To level a survey vehicle we want at least 2.4 N of lift, in fresh water, behind each of its two deck rails. Depth is 100 m.

Datum: the axis of the rail at its aft end, a 20 mm square face with an M5 thread. The part sits against that face. A saddle on the post above offers a second hold: its face is level with the rail's end, 38 mm up, and a 7.6 mm band passes through it.

Keep clear of a vertical thruster, 97 mm across, whose axis is 120 mm inboard and 37 aft. A propulsion jet 81 mm across passes 75 mm outboard and 94 up; block as little of it as you can. Ten a year.

Closed-cell foam of 240 kg/m³ lifts 0.76 kg a litre, so 2.4 N takes a third of a litre. I make the block 60 x 60 mm in plan and 104 high, which gives 0.37 litres and 2.7 N.

It reaches 40 mm inboard of the rail's axis and 20 outboard. The jet begins 75 - 40.5 = 34.5 mm outboard, so the block clears it by 14 mm, and 120 - 48.5 - 40 leaves 31 mm to the vertical thruster. Turned end for end, with the 40 mm outboard, the block leaves 51 mm to that thruster, but its upper outboard corner stands about 4 mm inside the jet. That loss of thrust is small but needless, so each block must be fitted with its hole nearer the outboard side.

One 7 mm hole runs fore and aft on the rail's axis, 13 mm above the bottom, for a long M5 screw. One screw alone would let the block swing, so the band goes round it at the saddle, on plain sides that need no groove. It is routed, its edges are rounded 5 mm, and it is painted.

The part in build123d (millimetres):

```python
"""Corner float, drawn lying down: x outboard, y up, z along the rail. The origin is the middle of one end face; the rail's axis runs at x = 10, y = -39.
Either end face may sit on the rail, so the same part serves both sides."""

from build123d import *

RAIL = 20
HALF = RAIL / 2
TRACK, DECK_Z = 120, 150
SIDE_X = TRACK + HALF
DECK_TOP = DECK_Z + HALF
STERN_Y = 875
OVERHANG, POST_L = 30, 70
POST_TOP = DECK_TOP + POST_L
TOP_RAIL_Z = POST_TOP - HALF
FLOAT_EDGE, FLOAT_CORNER, FLOAT_HOLE, FLOAT_POCKET_D = 5, 7, 7, 18
LUG_T = 12
MAIN_POCKET = 17
TOP_POCKET = 14
SILL_Z = DECK_TOP + LUG_T
NOSE_FLOAT = ((-SIDE_X, SIDE_X), (HALF, 44), (173, 234))
MAIN_FLOAT = ((60, 110), (204, 400), (SILL_Z, 297))
MID_FLOAT = ((82, SIDE_X), (458, 538), (DECK_TOP, 261))
STERN_FLOAT = ((96, 120), (628, 856), (SILL_Z, 308))
TOP_FLOAT = ((-SIDE_X, SIDE_X), (615, 845), (308, 364))
TOP_ARCH, TOP_SEAMS, SEAM_D, SEAM_DEPTH = (140, 30), 3, 5, 1.5  # top float only: span and height of the arch in its underside; seams down its sides
CORNER_FLOAT = ((80, 140), (STERN_Y + OVERHANG, 965), (137, 241))  # only 20 outboard of the rail's axis, to clear the jet
NOSE_BOLT_X = 70
STERN_SCREW_X = 108
MAIN_SCREW_YS, STERN_SCREW_YS = (242, 362), (680, 810)
MID_STRAP_Y = 508
MID_BOLT_Z = 211
FLOAT_CLIPS = ((98, 740), (-35, 788))
FLOAT_CLIP_PILOT = (3.5, 28)
SIDES = (-1, 1)
ON_FLOOR = (Align.CENTER, Align.CENTER, Align.MIN)
CUT = Mode.SUBTRACT


def drum(d, z0, z1, at=(0, 0), mode=Mode.ADD):
    with Locations((*at, z0)):
        Cylinder(d / 2, z1 - z0, align=ON_FLOOR, mode=mode)


def bore(d, at, along, depth, mode=CUT):
    with Locations(Plane(at, z_dir=along)):
        Cylinder(d / 2, depth, align=ON_FLOOR, mode=mode)


def middle(spans):
    return tuple(sum(span) / 2 for span in spans)


def extent(spans):
    return tuple(b - a for a, b in spans)


def arch_radius(span, height):
    return (span ** 2 / 4 + height ** 2) / (2 * height)


def foam_block(length, width, thickness, holes=(), pockets=(), edge_holes=(), pocket_depth=0, arch=None, seams=(), pilots=()):
    with BuildPart() as foam:
        with BuildSketch():
            RectangleRounded(length, width, FLOAT_CORNER)
        extrude(amount=thickness)
        fillet(foam.edges().group_by(Axis.Z)[0] + foam.edges().group_by(Axis.Z)[-1], FLOAT_EDGE)
        for at in (*holes, *pockets):
            drum(FLOAT_HOLE, 0, thickness, at, CUT)
        for at in pockets:
            drum(FLOAT_POCKET_D, thickness - pocket_depth, thickness, at, CUT)
        for x in edge_holes:
            bore(FLOAT_HOLE, (x, width / 2, thickness / 2), (0, -1, 0), width)
            if pocket_depth:
                bore(FLOAT_POCKET_D, (x, width / 2, thickness / 2), (0, -1, 0), pocket_depth)
        if arch:
            bore(2 * arch_radius(*arch), (0, width / 2, arch[1] - arch_radius(*arch)), (0, -1, 0), width)
        for at in seams:
            drum(SEAM_D, 0, thickness, at, CUT)
        for at in pilots:
            drum(FLOAT_CLIP_PILOT[0], thickness - FLOAT_CLIP_PILOT[1], thickness, at, CUT)
    return foam.part


def float_sizes(spans, axes):
    return dict(zip(("length", "width", "thickness"), (extent(spans)["xyz".index(a)] for a in axes)))


FLOATS = {
    "nose": dict(float_sizes(NOSE_FLOAT, "xzy"), holes=[(s * NOSE_BOLT_X, TOP_RAIL_Z - middle(NOSE_FLOAT)[2]) for s in SIDES]),
    "main": dict(float_sizes(MAIN_FLOAT, "yzx"), edge_holes=[y - middle(MAIN_FLOAT)[1] for y in MAIN_SCREW_YS], pocket_depth=MAIN_POCKET),
    "mid": dict(float_sizes(MID_FLOAT, "yzx"), holes=[(MID_STRAP_Y - middle(MID_FLOAT)[1], MID_BOLT_Z - middle(MID_FLOAT)[2])]),
    "stern": dict(float_sizes(STERN_FLOAT, "yzx"), edge_holes=[y - middle(STERN_FLOAT)[1] for y in STERN_SCREW_YS]),
    "top": dict(float_sizes(TOP_FLOAT, "xyz"), pockets=[(s * STERN_SCREW_X, y - middle(TOP_FLOAT)[1]) for s in SIDES for y in STERN_SCREW_YS], pocket_depth=TOP_POCKET, arch=TOP_ARCH,
                pilots=[(x, y - middle(TOP_FLOAT)[1]) for x, y in FLOAT_CLIPS],
                seams=[(s * (SIDE_X + SEAM_D / 2 - SEAM_DEPTH), extent(TOP_FLOAT)[1] * ((k + 1) / (TOP_SEAMS + 1) - 0.5)) for s in SIDES for k in range(TOP_SEAMS)]),
    "corner": dict(float_sizes(CORNER_FLOAT, "xzy"), holes=[(TRACK - middle(CORNER_FLOAT)[0], DECK_Z - middle(CORNER_FLOAT)[2])]),
}

result = foam_block(**FLOATS['corner'])
```
